In a spring-applied motor brake, a friction disc is squeezed against a fixed plate with 147 N, and this is that plate. The disc's lining touches it between 35 and 39.8 mm diameter, with a friction of 0.4, while the disc's 29.5 mm boss turns inside it; three M2.5 screws on a 44.6 mm circle, at 30, 150 and 270 degrees, clamp it on spacers 4.2 mm across. The brake frees by only 0.12 mm, so the plate mustn't spring by much of that; it has a 53 mm housing bore around it, is dry, runs at about 100 C, and is needed 60,000 times a year.

Stiffness sets the thickness, not strength. Between two screws the ring acts roughly as a fixed beam 47 mm long and 10.5 mm wide under 49 N. At 2 mm thick it bends by about 0.01 mm. At 1 mm it would bend eight times as far, 0.07 mm, more than half the brake's travel. The stress at a screw hole is only about 40 MPa, so mild steel S235 is enough.

It is pierced and blanked in a die and tumbled, then ground on the face that meets the lining, since a blanked face isn't flat enough for a 0.12 mm gap.

The outside is 52 mm, which clears the housing by 0.5 mm all round. The 31 mm bore gives the turning boss 0.75 mm and still lies well inside the lining. The three 2.9 mm holes start 0.95 mm outside the lining's edge, so no hole interrupts the friction track.

CAD program (CadQuery, mm):

```python
"""Brake plate."""

import cadquery as cq

M25_CLEAR = 2.9
BRAKE_D = 52
BRAKE_CIRCLE = 44.6
BRAKE_SCREW_TURN = 30
PLATE_T = 2
PLATE_BORE = 31

result = (
    cq.Workplane("XY")
    .circle(BRAKE_D / 2)
    .circle(PLATE_BORE / 2)
    .extrude(PLATE_T)
    .faces(">Z")
    .workplane(origin=(0, 0, PLATE_T))
    .polarArray(BRAKE_CIRCLE / 2, BRAKE_SCREW_TURN, 360, 3)
    .hole(M25_CLEAR)
)
```
